A battery lead or tether enters a drone's hub from below. Something inside must hold it, so that a tug never reaches the connector.

- Datum: centre of the lead's window in the 3 mm floor plate. The window is 8 mm along x and 19 mm along y.
- Two M3 screws come up through the plate at x = ±11 mm and reach 5 mm above it.
- The lead is up to 7 × 17 mm and is fixed with cable ties.
- Height inside the hub: 37 mm.
- Pull on the lead: 100 N, outwards through the window.
- Edges must not cut the lead.
- 200 a year.

An arch over the window turns the tug into a push: the pull seats both feet on the plate, and the screws only keep it in place.

The piece is milled from 6061-T6 as one profile, 30 mm long, 13 mm high and 7 mm wide. The opening is 14 mm wide and 10 mm high, so the feet stand 3 mm back from the window.

The crown is 3 mm thick. Taken as a simple beam, 100 N × 14 mm / 4 over the modulus of 9.5 mm³ that its rounded edges leave gives 37 MPa, which is low for this alloy. Its 7 mm width suits a cable tie.

Each 8 × 7 mm foot holds a blind M3 thread, 7.5 mm deep. Corners of the arch and crown have 3.2 mm radii. These lie in the profile only, while the lead and its ties bear on the crown along the two flat sides, where square edges could cut them. So the edges of arch and crown are rounded to 1 mm on both sides.

The model, in FreeCAD:

```python
"""Lead bridge. Spans the lead window inside the hub; the lead is tied to it.

Drawn upside down: the origin is the window's centre on the plate's inner face, and the crown lies toward -z.
"""

import FreeCAD as App
import Part
from FreeCAD import Vector

M3 = 3
M3_CORE = 2.5
TAP_DEPTH, CORE_DEPTH = 7.5, 9.5  # blind M3 holes
LEAD_SCREWS = 22
BRIDGE_L, BRIDGE_W, BRIDGE_H, BRIDGE_ARCH = 30, 7, 13, (14, 10, 3.2)
BRIDGE_ROUND = 1  # edges along both flat sides, where the lead and its ties bear


def rounded_block(length, height, radius):
    """A block as wide as the bridge, from z = 0 down, with its two far corners rounded."""
    block = Part.makeBox(length, BRIDGE_W, height, Vector(-length / 2, -BRIDGE_W / 2, -height))
    corners = [e for e in block.Edges if abs(e.CenterOfMass.y) < 0.01 and e.CenterOfMass.z < -height / 2]
    return block.makeFillet(radius, corners)


def tapped_blind():
    """The room of a blind M3 hole, from z = 0 down."""
    thread = Part.makeCylinder(M3 / 2, TAP_DEPTH, Vector(0, 0, -TAP_DEPTH))
    core = Part.makeCylinder(M3_CORE / 2, CORE_DEPTH, Vector(0, 0, -CORE_DEPTH))
    return thread.fuse(core).removeSplitter()


span, rise, radius = BRIDGE_ARCH
bridge = rounded_block(BRIDGE_L, BRIDGE_H, radius).cut(rounded_block(span, rise, radius))

# The feet stay square where they meet the plate
side_edges = [
    e for e in bridge.Edges
    if abs(e.CenterOfMass.y) > BRIDGE_W / 2 - BRIDGE_ROUND and e.CenterOfMass.z < -BRIDGE_ROUND
]
bridge = bridge.makeFillet(BRIDGE_ROUND, side_edges)

for x in (-LEAD_SCREWS / 2, LEAD_SCREWS / 2):
    bridge = bridge.cut(tapped_blind().translated(Vector(x, 0, 0)))

result = bridge
Part.show(result)
```
